- A threaded port for instruments on a gas nitriding furnace. Four stand on the casing's side, three on the lid.
- Datum: the outer end face, on which the instrument seals.
- Instruments have a G1/2 parallel stud 14 mm long and a hexagon of up to 27 mm. On the lid a 21 x 26 mm washer lies under them.
- In five places an 8 mm probe passes right through.
- The back is fixed gas-tight to a 5 mm steel shell of 700 mm radius, or to a flat stainless lid over the end of a 14 x 11 mm tube.
- On the casing, a thin sleeve of 9.5 mm outside diameter is pushed in from outside, through the port. It stands out behind, and its outer end is held in the socket.
- Ammonia at up to 100 mbar on the lid.
- Yearly need: 210.

One socket serves all seven places, so it follows the hardest of them: the lid, where it meets ammonia and is welded to stainless steel. That settles 304.

It is a 30 mm length of 34 mm bar, drilled and tapped. The diameter leaves 6.5 mm of wall round the thread, and a face that carries both the 26 mm washer and the hexagon, which is 31 mm over its corners.

The thread's hole is 20 mm deep, so the 14 mm stud can't bottom before the instrument seats. Behind it a 9.5 mm bore runs through. It passes the 8 mm probe, and takes the sleeve over the last 10 mm.

The back stays flat. On the 700 mm shell the gap at its edge is only 17² / 1400 = 0.2 mm, which the weld fills.

The model, in OpenSCAD:

```openscad
// Probe socket. Its back lies on z = 0, and the outer end face, the brief's datum, is at z = 30.

$fn = 96;

PROBE_SLEEVE_D = 9.5;
SOCKET_D = 34;
SOCKET_H = 30;
SOCKET_DEEP = 20;
G12 = 20.955;
eps = 0.01;

module boss(d, z0, z1) {
    translate([0, 0, z0])
        cylinder(d = d, h = z1 - z0);
}

difference() {
    boss(SOCKET_D, 0, SOCKET_H);
    boss(PROBE_SLEEVE_D, -eps, SOCKET_H);
    boss(G12, SOCKET_H - SOCKET_DEEP, SOCKET_H + eps);  // G1/2 port
}
```
